- Catches condensate under a leaning cooling coil and leads it to a pump. 1,500 a year.
- Datum: x from the cabinet's centreline, y from the frame's front, z from the ground.
- Hung with its floor falling 1° to the rear, from z 197 at y 54.
- Cabinet walls at x ±285; bulkhead at y 450. Flat end plates 1.5 thick close it just inside the walls.
- The coil's foot stands in it: lower edges at y 80, z 217 and y 166, z 199. Air should find little way under it.
- Drain pipe, 19.05 outside, drops from it at x −210, y 408.
- A float switch clips to the rear rim, which is up to 1.6 thick.
- Always wet; it must be possible to wipe it clean.

Standing water rules out coated steel, whose cut edges would rust, so the pan is 1.52 mm stainless 304. It is a plain trough with two bends: a floor 394 mm deep from front to rear, with 40 mm walls. It ends 2 mm before the bulkhead at the floor and, as it tilts, 1.4 mm at the rim, so almost all the space under the coil drains into it.

It is 567 mm long, and the end plates are welded on to reach the walls. Separate ends keep the bending simple, and leave smooth corners to wipe.

The 1° fall drops the floor by 394 × sin 1° = 7 mm. The outlet is 354 mm from the front, near the low edge. Its hole is 19.25 mm, a close fit for welding in the pipe.

The coil's rear edge hangs about 2 mm above the floor and below the rim, so little air slips under it. The plain rear rim takes the float switch's clip.

The model, in CadQuery:

```python
"""Drain pan, drawn level: x from the cabinet's centreline, y from the pan's front, z from its underside."""

import cadquery as cq

WALL = 1.52
INSIDE = 285
PAN_W = 394
PAN_H = 40
OUTLET_Y = 354
DRAIN = 19.05
PUMP_AT = (-210, 570)

width = PAN_W
half = INSIDE
outlet = (PUMP_AT[0], OUTLET_Y)
length = 2 * (half - WALL)

# The channel between the two upturned sides, with the inner bend radius
channel = (
    cq.Workplane("XY", origin=(0, WALL, WALL))
    .box(length, width - 2 * WALL, PAN_H, centered=(True, False, False))
    .edges("|X and <Z")
    .fillet(WALL)
)

result = (
    cq.Workplane("XY")
    .box(length, width, PAN_H, centered=(True, False, False))
    .edges("|X and <Z")
    .fillet(2 * WALL)
    .cut(channel)
    .faces("<Z")
    .workplane(origin=(*outlet, 0))
    .hole(DRAIN + 0.2)
)
```
